- A coil's start wire runs outward in a groove in the bobbin's flange, and the later layers are wound across that groove. This piece keeps them apart.
- Groove: 0.6 mm wide, sunk 0.4 mm into a flat plastic flange. It begins at the bobbin's tube, 12.9 mm from the axis.
- The coil builds out to 18 mm from the axis. Lead slots cut the flange from 18.4 mm outward.
- The tube meets the flange in a 0.3 mm radius.
- Voltage between start and last layer: up to 255 V. Each layer adds about 7 V.
- The winding has 9.3 mm between flanges, nearly all of it needed.
- Fitted by hand before winding; 80 °C in service, 100 °C bake.
- 200,000 a year, two per transformer.

The tape must bridge the groove, hold while wire is wound against it, and take almost no winding room. Adhesive polyester film 0.06 mm thick does that. At 255 V, 360 V peak, it sees 6 kV/mm, which is low for polyester film.

It is 6 mm wide, so it sticks to 2.7 mm of flange on each side of the groove. Its 4.8 mm length runs from the slots' roots at 18.4 mm inward to 13.6 mm. That covers the coil's outer layers, where the voltage to the start is highest, and stays clear of the radius at the tube. The first four or five layers lie beside an open groove, but they differ from the start by only about 35 V.

It is a die-cut rectangle. The 0.5 mm corners suit the steel-rule die and are less likely to lift under a finger.

CAD program (build123d, mm):

```python
"""Crossover tape."""

from build123d import *

CROSSOVER = (6, 4.8, 0.06)  # tape between a winding's start and its layers
FILM_R = 0.5


def film(width, length, thickness, radius=FILM_R):
    with BuildPart() as patch:
        with BuildSketch():
            RectangleRounded(width, length, radius)
        extrude(amount=thickness)
    return patch.part


result = film(*CROSSOVER)
```
